On a powered leg brace, this arm carries the shell that holds the wearer's shin and ties it to the leg tube at his side. The shell is a part cylinder of 64 mm outside radius, fixed by M4 screws 50 and 85 degrees round from the line to the tube, ±10 mm from mid-height. The tube's socket offers a flat face 72 mm from the shell's axis, 56 mm wide and 36 high, with M5 screws at ±23 across and ±10 in height. At the knee drive's peak the shin pushes fore and aft with 560 N at the 85 degree screws. We make four a year; keep it light, since it swings with the leg.

The arm is a curved cantilever: its root bends hard and its tip hardly at all. So the inside follows the shell at 64 mm, while the outside is a 69 mm arc set 5.5 mm off centre toward the tube. The band thins steadily from the root to about 4.3 mm at its end, 95 degrees round.

The 50 degree screws are the place to check. The load acts 38 mm away, so 560 × 0.038 = 21 N m. The section is 8.4 mm thick and 28 wide between the holes, with a modulus of 329 mm³, which gives 65 MPa. At the outer screws 5.3 mm remain for the M4 threads, and 7075 makes those threads strong.

The foot is flat and 56 mm wide to match the socket, and runs into the band along a tangent, without a notch. A 24 mm hole takes metal out of its middle, where the socket backs it.

The profile is milled from plate to a height of 36 mm, then drilled and tapped in a jig.

CAD program (build123d, mm):

```python
"""Shank cuff arm."""

import math
from build123d import *

LINK_W = 56  # width of the foot and of the socket's face
SOCKET_L = 36
SOCKET_SCREW = (10, 23)
CUFF = {"thigh": {"r": 85, "high": 64, "loop": 296, "folds": (80, 12), "at": 213, "turn": 14},  # for the thigh's arm, not used here
        "shank": {"r": 64, "high": 80, "loop": 178, "folds": (24, 66), "at": 144, "turn": 0}}
CUFF_FOOT, CUFF_REACH, CUFF_SCREWS = 8, 95, (50, 85)
CUFF_BAND, CUFF_SWELL = 5, 5.5  # the band's outside is off centre by the second: it is 9.3 thick where it leaves the foot and 4.3 at its tip
CUFF_FOOT_HOLE = 24
ALONG_X = Plane.YZ  # its x and y are the piece's y and z


def polar(r, angle):
    return r * math.cos(math.radians(angle)), r * math.sin(math.radians(angle))


def four(x, y, middle=(0, 0)):
    return [(middle[0] + i * x, middle[1] + j * y) for i in (-1, 1) for j in (-1, 1)]


def outline(corners):
    """A face from corners (x, y) or (x, y, radius)."""
    points, ends = [Vector(c[0], c[1]) for c in corners], []
    for k, corner in enumerate(corners):
        here = points[k]
        if len(corner) == 2:
            ends.append((here, None, here))
            continue
        back, on = (points[k - 1] - here).normalized(), (points[(k + 1) % len(points)] - here).normalized()
        half = math.radians(back.get_angle(on)) / 2
        run = corner[2] / math.tan(half)
        ends.append((here + back * run, here + (back + on).normalized() * (corner[2] / math.sin(half) - corner[2]), here + on * run))
    edges = []
    for (start, middle, end), following in zip(ends, ends[1:] + ends[:1]):
        if middle is not None:
            edges.append(Edge.make_three_point_arc(start, middle, end))
        if (following[0] - end).length > 1e-6:
            edges.append(Edge.make_line(end, following[0]))
    face = Face(Wire(edges))
    return face if face.normal_at().Z > 0 else -face


def rod(d, z0, z1, spots=((0, 0),), plane=Plane.XY, mode=Mode.ADD):
    with Locations(*[plane.location * Pos(x, y, (z0 + z1) / 2) for x, y in spots]):
        Cylinder(d / 2, abs(z1 - z0), mode=mode)


def hole(d, z0, z1, spots=((0, 0),), plane=Plane.XY):
    rod(d, z0, z1, spots, plane, Mode.SUBTRACT)


def radial(angle):
    """The plane whose z points outward at this angle about z, and whose y is z."""
    return Plane((0, 0, 0), (*polar(1, angle + 90), 0), (*polar(1, angle), 0))


CUFF_HOLES = [(angle, side * SOCKET_SCREW[0]) for angle in CUFF_SCREWS for side in (-1, 1)]


def band_outside(r, angle):
    """How far from the cuff's axis the band's outside lies."""
    x, y = polar(CUFF_SWELL, angle)
    return x + math.sqrt((r + CUFF_BAND) ** 2 - y ** 2)


def cuff_arm(r):
    foot, half = r + CUFF_FOOT, LINK_W / 2
    blend = math.degrees(math.atan2(half, foot - CUFF_SWELL) + math.acos((r + CUFF_BAND) / math.hypot(half, foot - CUFF_SWELL)))  # a tangent runs from the foot to the band
    x, y = polar(r + CUFF_BAND, blend)
    with BuildSketch(Plane.XY.offset(-SOCKET_L / 2)) as sketch:
        with Locations((CUFF_SWELL, 0)):
            Circle(r + CUFF_BAND)
        add(outline([(0, 0), (foot, 0), (foot, 2 * r), polar(2 * r, CUFF_REACH)]), mode=Mode.INTERSECT)
        add(outline([(r / 2, -half), (foot, -half), (foot, half), (x + CUFF_SWELL, y), (r / 2, half)]))
        Circle(r, mode=Mode.SUBTRACT)
    extrude(sketch.sketch, SOCKET_L)
    hole(5, r / 2, foot, four(*reversed(SOCKET_SCREW)), ALONG_X)
    hole(CUFF_FOOT_HOLE, r / 2, foot, plane=ALONG_X)
    for angle, z in CUFF_HOLES:
        hole(4, r - 1, band_outside(r, angle) + 1, [(0, z)], radial(angle))


with BuildPart() as arm:
    cuff_arm(CUFF["shank"]["r"])

result = arm.part
```
